The operator tunes the reactor with a handwheel that moves a brass plunger in the waveguide's end. This part turns the wheel's rotation into that stroke of ±30 mm.

Measure from the floor of the plunger's socket, which is Ø22 and 16 mm deep; the joint there is permanent. A plastic slider with a Ø22.1 hole is screwed to the plunger's back. At mid travel, the fixed housing's Ø22 bore runs from 52 to 142 mm. A stainless M12 × 1.5 spindle, which turns but doesn't shift, reaches in from the far end to 36 mm. A stop screw stands in the housing at 64 mm. Its dog point is Ø8.5, and the tip lies 8.1 mm from the axis. It has to stop the rotation and end the travel.

Allow for 20 N at the rim of the Ø104 wheel, which is 1 N·m. Yearly need: 100.

The part has to follow the spindle without turning. So it is a threaded sleeve with a slot for the dog. Brass runs on a stainless thread without seizing, and can be soldered into the brass plunger.

It is Ø21.95 and 106 mm long. Fully in, the housing's bore begins at 82 mm and still guides 24 mm. Fully out, the bore ends at 112 mm, so 6 mm stay free.

The M12 thread fills the last 24 mm, twice its diameter. The rest is drilled Ø12.5 from the front, because at the outer end of the travel the spindle's tip comes within 6 mm of the socket's floor.

The slot is 8.6 mm wide and has its end centres 60 mm apart, which gives the ±30 mm. It holds the full torque with 1000 / 9.5 = 105 N on the dog. At 3.5 mm deep it clears the dog's tip by 0.6 mm and leaves 1.25 mm of wall over the drilled hole.

CAD program (CadQuery, mm):

```python
"""Short quill."""

import math
import cadquery as cq

GUIDE_END = -186
SHORT_FACE = -90
SHORT_TRAVEL = 30
SHORT_STOP = 12
QUILL_SLOT = (8.6, 3.5)
QUILL_D = 22
QUILL_Z = 44
QUILL_L = 106
QUILL_THREAD = 24
SPINDLE_D = 12
UP = (0, 0, 1)
FRONT = (0, -1, 0)


def drill_blind(d, depth, point=140):
    """Holes that end in the drill's point."""
    tip = d / 2 / math.tan(math.radians(point / 2))
    return (
        cq.Workplane("XZ")
        .polyline([(0, 0), (d / 2, 0), (d / 2, depth), (0, depth + tip)])
        .close()
        .revolve(360, (0, 0, 0), (0, 1, 0))
    )


quill = (
    cq.Workplane("XY")
    .circle((QUILL_D - 0.05) / 2)
    .extrude(QUILL_L)
    .edges("%CIRCLE")
    .chamfer(0.5)
    .faces(">Z")
    .workplane(origin=(0, 0, QUILL_L))
    .hole(SPINDLE_D)  # M12 x 1.5
    .cut(drill_blind(SPINDLE_D + 0.5, QUILL_L - QUILL_THREAD))
)

slot = (
    cq.Workplane(
        cq.Plane(
            origin=(0, -QUILL_D / 2, SHORT_FACE - GUIDE_END + SHORT_STOP - QUILL_Z),
            xDir=UP,
            normal=FRONT,
        )
    )
    .slot2D(2 * SHORT_TRAVEL + QUILL_SLOT[0], QUILL_SLOT[0])
    .extrude(-QUILL_SLOT[1])
)

result = quill.cut(slot)
```
